Users want to see through a centrifuge's lid whether the rotor has stopped. A clear window is needed in the lid's middle.

Datum: the lid's flat top face.

- The lid's skin is 2.5 mm thick with a 33.8 mm hole.
- An inner liner is screwed up under the skin. It carries a ring, 31.3 to 35.3 mm across, whose top is 4.5 mm below the datum.
- The window may stand up to 5 mm proud.
- Nothing thrown up from inside may push it out, and a hand leaning on it may not push it in.
- It is wiped daily, and must go in without glue or screws.
- 3,000 a year.

Clear, tough and held without glue: that points to a polycarbonate moulding trapped between the two skins.

A 39 mm flange, 2 mm thick, fills the space between skin and ring. It is 5 mm larger than the hole, so a blow from inside presses it against the skin. A push from above goes into the liner's ring.

The body is 33.5 mm across, 0.15 mm clear all round. It stands 2.2 mm proud with a rounded edge, so a cloth runs over it. From below it is hollowed like a cup, which keeps the window at 2.7 mm and the side wall at about 2.7 mm. Even walls avoid sink marks in the face one looks through.

The tool is polished. The gate sits on the flange's edge, where the lid hides its mark.

CAD program (OpenSCAD, mm):

```openscad
// Port: the lid's window. The datum, the lid's flat top face, lies at z = LID_TOP; z points up.

$fn = 96;

LID_TOP = 216.5;
LID_WALL = 2.5;
PORT_D = 33.5;
PORT_PROUD = 2.2;
PORT_FLANGE = 39;

r = PORT_D / 2;
under = LID_TOP - LID_WALL;
top = LID_TOP + PORT_PROUD;

function unit(v) = v / norm(v);

// Arc of the given radius, tangent to both sides of corner p between a and b.
function rounded(a, p, b, radius, steps = 16) =
    let (
        u = unit(a - p),
        v = unit(b - p),
        half = acos(u * v) / 2,
        c = p + unit(u + v) * radius / sin(half),
        from = p + u * radius / tan(half) - c,
        to = p + v * radius / tan(half) - c,
        start = atan2(from[1], from[0]),
        sweep = (atan2(to[1], to[0]) - start + 540) % 360 - 180
    )
    [for (i = [0 : steps])
        let (t = start + sweep * i / steps)
        c + radius * [cos(t), sin(t)]];

// A solid of revolution from [radius, z] corners; rounds lists [corner number, radius].
module turned(profile, rounds = []) {
    n = len(profile);
    rotate_extrude()
        polygon([
            for (k = [0 : n - 1])
                let (radius = [for (q = rounds) if (q[0] == k) q[1]])
                each len(radius) == 0
                    ? [profile[k]]
                    : rounded(profile[(k + n - 1) % n], profile[k],
                              profile[(k + 1) % n], radius[0])
        ]);
}

turned([
    [0, top],
    [r - 0.1, top],
    [r, under],
    [PORT_FLANGE / 2, under],
    [PORT_FLANGE / 2, under - 2],
    [r - 2.6, under - 2],
    [r - 2.8, top - 2.7],
    [0, top - 2.7]
], rounds = [[1, 0.4], [6, 0.5]]);
```
